This plate joins the carriage of a vertical axis to a gantry saddle. Measure from its middle.

- Saddle: eight M6 threads, 90 mm to either side, 50 and 110 mm up and down; two 6 mm dowels 90 mm to either side at mid-height.
- Carriage: two upright plates, 260 mm tall, stand on the other face. Their 12 mm edges are centred 72 mm to either side, with M6 threads 20 and 123 mm up and down. The front one also has two 6 mm pins, 40 mm up and down, standing out 6 mm.
- A beam 90 mm wide travels between them. Its back lies 1 mm beyond the plane of those edges, towards the saddle.

Worst loads: 265 N m from a side force at the tool, tipping it off the saddle; and the beam's end stops, which strike with about 6 kN up or down, 114 mm out from the saddle. Room: 220 mm wide, 20 mm thick. Dry hall, 300 a year.

The plate must lie flat on the saddle, carry two uprights squarely and let the beam pass. I mill it from 6061-T6, from both sides, and anodise it.

It is 200 × 260 × 15 mm. The width puts 10 mm of metal outside the saddle screws' centres. The carriage screws enter from the saddle side, in counterbores 7 mm deep, so their 6 mm heads stay below the face and 8 mm of plate remains under them.

A channel 96 mm wide and 2.5 mm deep runs the full height. It leaves the beam 1.5 mm behind and 3 mm at each side.

Two reamed holes 7 mm deep take the front upright's pins; the rear upright is left free to find its own place. Two more, 8 mm deep, take the saddle's dowels.

The end stops' blow tips hardest: 6000 × 114 = 684,000 N mm. The outermost saddle screws then each carry 684,000 × 110 / 58,400 = 1.3 kN, well within an M6's preload.

The model, in build123d:

```python
"""Mounting plate. The face that is bolted to the saddle lies on z = 0; y runs up, and the front upright stands on the -x side."""

from typing import NamedTuple
from build123d import *

PITCH = {3: 0.5, 4: 0.7, 5: 0.8, 6: 1.0, 8: 1.25, 12: 1.5}
CLEAR = {3: 3.4, 4: 4.5, 5: 5.5, 6: 6.6, 8: 9}
SINK = {3: 6, 4: 8, 5: 9.5, 6: 11, 8: 14}
EDGE, REAM_LEAD = 0.5, 0.3  # chamfer on the plate's rims, and on reamed holes
DOWEL_D = 6
CORNER = 5  # chamfer on the plate's corners
CARRIAGE_L = 260
CARRIAGE_W = 156
PLATE_T = 12
INNER_Y = CARRIAGE_W / 2 - PLATE_T
MOUNT_W, MOUNT_T, MOUNT_HOLES_Y, MOUNT_HOLES_Z = 200, 15, 90, (50, 110)
RELIEF_W, RELIEF_DEEP = 96, 2.5  # the beam passes here
MOUNT_SCREWS_Z, MOUNT_DOWEL_Z, MOUNT_SINK = (20, 123), 40, 7


class Holes(NamedTuple):
    """Like holes in one face. kind: "tap", "ream", or "clear" for a screw of that size, counterbored by sink."""
    kind: str
    size: float
    face: Plane
    points: list
    depth: float
    blind: bool = False
    sink: float = 0
    pilot_to: float = 0
    fine: float = 0

    @property
    def pitch(self):
        return self.fine or PITCH[self.size]

    @property
    def drilled(self):
        """Depth of the pilot under a blind thread or reamed seat."""
        return self.pilot_to or self.depth + (2.5 * self.pitch if self.kind == "tap" else 1)

    @property
    def pilot(self):
        return self.size - (self.pitch if self.kind == "tap" else 0.2)

    def seats(self, place):
        """Where the heads of the screws bear, once the piece stands at place."""
        return [place * self.face.location * Pos(u, v, -self.sink) for u, v in self.points]


def both(*values):
    return sorted(side * v for v in values for side in (-1, 1))


def upper(z):
    return Plane.XY.offset(z)


def lower(z=0):
    """A face that looks along -z, toward the saddle; its v runs along -y."""
    return Plane((0, 0, z), (1, 0, 0), (0, 0, -1))


def drill(patterns):
    """Cuts the patterns into the part that is being built."""
    for h in patterns:
        with Locations(h.face), Locations(*h.points):
            if h.kind == "clear":
                Hole(CLEAR[h.size] / 2, h.depth)
                if h.sink:
                    Hole(SINK[h.size] / 2, h.sink)
            else:
                Hole(h.size / 2, h.depth)
                if h.blind:
                    Hole(h.pilot / 2, h.drilled)
                if h.kind == "ream":
                    Cone(h.size / 2, h.size / 2 + REAM_LEAD, REAM_LEAD, align=(Align.CENTER, Align.CENTER, Align.MAX), mode=Mode.SUBTRACT)


def outline(corners):
    """A sketch through corners (u, v) or (u, v, radius), counter-clockwise."""
    with BuildSketch(mode=Mode.PRIVATE) as shape:
        Polygon(*[c[:2] for c in corners], align=None)
        for c in corners:
            if len(c) > 2:
                fillet(shape.vertices().sort_by_distance((*c[:2], 0))[0], c[2])
    return shape.sketch


def cropped(du, dv, corner, u=0):
    """The corners of a rectangle with chamfered corners."""
    a, b = du / 2, dv / 2
    return [(u + p, q) for p, q in ((corner - a, -b), (a - corner, -b), (a, corner - b), (a, b - corner),
                                    (a - corner, b), (corner - a, b), (-a, b - corner), (-a, corner - b))]


def plate(corners, thickness):
    """A plate on z = 0 with both rims chamfered."""
    with BuildPart(mode=Mode.PRIVATE) as blank:
        extrude(outline(corners), thickness)
        levels = blank.edges().group_by(Axis.Z)
        chamfer(levels[0] + levels[-1], EDGE)
    return blank.part


ROW_Y = INNER_Y + PLATE_T / 2
MOUNT_OUTLINE = cropped(MOUNT_W, CARRIAGE_L, CORNER)
MOUNT_SCREWS = Holes("clear", 6, lower(), [(u, v) for u in both(ROW_Y) for v in both(*MOUNT_SCREWS_Z)], MOUNT_T, sink=MOUNT_SINK)
MOUNT_HOLES = [
    MOUNT_SCREWS,
    Holes("clear", 6, lower(), [(u, v) for u in both(MOUNT_HOLES_Y) for v in both(*MOUNT_HOLES_Z)], MOUNT_T),
    Holes("ream", DOWEL_D + 0.02, upper(MOUNT_T), [(-ROW_Y, v) for v in both(MOUNT_DOWEL_Z)], 7, True),
    Holes("ream", DOWEL_D, lower(), [(u, 0) for u in both(MOUNT_HOLES_Y)], 8, True),  # for the machine's dowels
]

with BuildPart() as mount:
    add(plate(MOUNT_OUTLINE, MOUNT_T))
    with Locations((0, 0, MOUNT_T)):
        Box(RELIEF_W, CARRIAGE_L, 2 * RELIEF_DEEP, mode=Mode.SUBTRACT)
    drill(MOUNT_HOLES)

result = mount.part
```
